We need the load-bearing piece hidden in each armrest of the trainer. It hangs on a pivot at the backrest, holds a soft pad, and swings up 90° to clear the way for a transfer.

Everything is measured from the pivot, a 12 mm shoulder screw. A fixed 12 mm stop pin stands 24 mm directly below it and passes through the armrest's plane. The pin ends the upward swing. Downward, an M8 adjusting rod meets the pin. The rod leans out 6° toward the front: its axis is 5.7 mm outside this piece's outer face at the pin, and 8.8 mm at the rod's block. The rod's threaded block, 19 mm square, is fixed to this piece 36 mm forward and 24 mm below, and the rod needs about 10° of tilt to work in. A forearm shelf, 208 mm long and 40 mm wide, stands out from the outer face, centred 140 mm forward, with its underside 29 mm up. The pad reaches 270 mm forward, from 50 mm below to about 50 mm above.

Load: 400 N down, as far out as 250 mm, which puts 4.2 kN on the rod. Quantity: 600 a year.

The large forces lie in or near one upright plane, so a plate on edge does the work. It is 6.35 mm S355, laser cut.

The arm is shallow toward the front and deep round the pivot, as the moment grows. In that plane the arm works hardest about 120 mm forward, where the deep part runs out. There 400 N × 130 mm = 52 N·m acts on a depth of about 29 mm, which gives 58 MPa. A 60 mm radius leads from one depth to the other.

Two forces stand off the plate's middle. The load on the shelf, 23 mm out, twists the arm with 9.2 N·m, which brings the stress there to about 75 MPa. The rod, 12 mm out at its block, bends the plate sideways near the pivot with 4.2 kN × 12 mm = 50 N·m. That is the critical place: if the 43 mm of depth that hole and slot leave there took it all, it would see 173 MPa. The 4.2 kN also pulls on that section and adds 15 MPa, which makes 188 MPa, against a yield of 355 MPa.

The stop pin passes through an arc slot 12.5 mm wide, at 24 mm radius about the pivot. One end of the slot stops the armrest when it is raised. The other runs 10° past the pin's lowered place, so the adjusting rod, not the slot, sets the armrest's tilt.

The pivot hole is drilled to 12.1 mm after cutting, for a smooth swing. Block and shelf are welded on the outer face before powder coating. The pivot hole and the block's thread are plugged for the coating, which would otherwise fill the hole's 0.1 mm of play.

The model, in build123d:

```python
"""Armrest core, drawn flat. The pivot is the origin; the front lies toward -x, and y points up."""

import math
from build123d import *

THICK_PLATE = 6.35
ARMREST_LIFT = 90
ARMREST_STOP_R = 24


def polar(centre, radius, angle):
    return centre[0] + radius * math.cos(math.radians(angle)), centre[1] + radius * math.sin(math.radians(angle))


def rounded(points, radii, closed=False):
    """Lines through the points, joined by arcs."""
    points, ends, edges = [Vector(p) for p in points], [], []
    for k, p in enumerate(points):
        a, b = (points[k - 1] - p).normalized(), (points[(k + 1) % len(points)] - p).normalized()
        if not radii[k] or not closed and k in (0, len(points) - 1):
            ends.append((p, p, None))
            continue
        half = math.radians(a.get_angle(b)) / 2
        reach, middle = radii[k] / math.tan(half), p + (a + b).normalized() * radii[k] * (1 / math.sin(half) - 1)
        ends.append((p + a * reach, p + b * reach, middle))
    for k, (start, end, middle) in enumerate(ends):
        if middle is not None:
            edges.append(Edge.make_three_point_arc(start, middle, end))
        if closed or k < len(ends) - 1:
            edges.append(Edge.make_line(end, ends[(k + 1) % len(ends)][0]))
    return edges


def shifted(points, by, closed=False):
    """The corners of a line moved to its left, with the radii that go with them."""
    flat, out = [Vector(p[:2]) for p in points], []
    for k, p in enumerate(flat):
        a, b = (p - flat[k - 1]).normalized(), (flat[(k + 1) % len(flat)] - p).normalized()
        if not closed:
            a, b = (b if k == 0 else a), (a if k == len(flat) - 1 else b)
        q = p + Vector(-a.Y - b.Y, a.X + b.X) * (by / (1 + a.dot(b)))
        radius = points[k][2] if len(points[k]) > 2 else 0
        out.append((q.X, q.Y, max(radius - math.copysign(1, a.cross(b).Z) * by, 0) if radius else 0))
    return out


def outline(points, inset=0):
    """A face with these corners, set in all round."""
    area = sum(a[0] * b[1] - b[0] * a[1] for a, b in zip(points, [*points[1:], points[0]]))
    points = shifted(points if area > 0 else points[::-1], inset, closed=True)
    return Face(Wire(rounded([p[:2] for p in points], [p[2] for p in points], closed=True)))


def arc_slot(centre, radius, start, end, width):
    with BuildSketch() as sketch:
        SlotArc(Edge.make_three_point_arc(*(polar(centre, radius, a) for a in (start, (start + end) / 2, end))), width)
    return sketch.face()


ARMREST_CORE = [(-250, 36, 8), (-150, 42, 400), (42, 24, 12), (40, -40, 36), (-58, -40, 20), (-105, 10, 60), (-250, 18, 8)]
shape = outline(ARMREST_CORE)
thickness = THICK_PLATE
holes = [((0, 0), 12.1)]
cuts = [arc_slot((0, 0), ARMREST_STOP_R, -100, ARMREST_LIFT - 90.6, 12.5)]

with BuildPart() as part:
    with BuildSketch():
        add(shape)
        for at, d in holes:
            with Locations(at):
                Circle(d / 2, mode=Mode.SUBTRACT)
        for cut in cuts:
            add(cut, mode=Mode.SUBTRACT)
    extrude(amount=thickness)

result = part.part
```
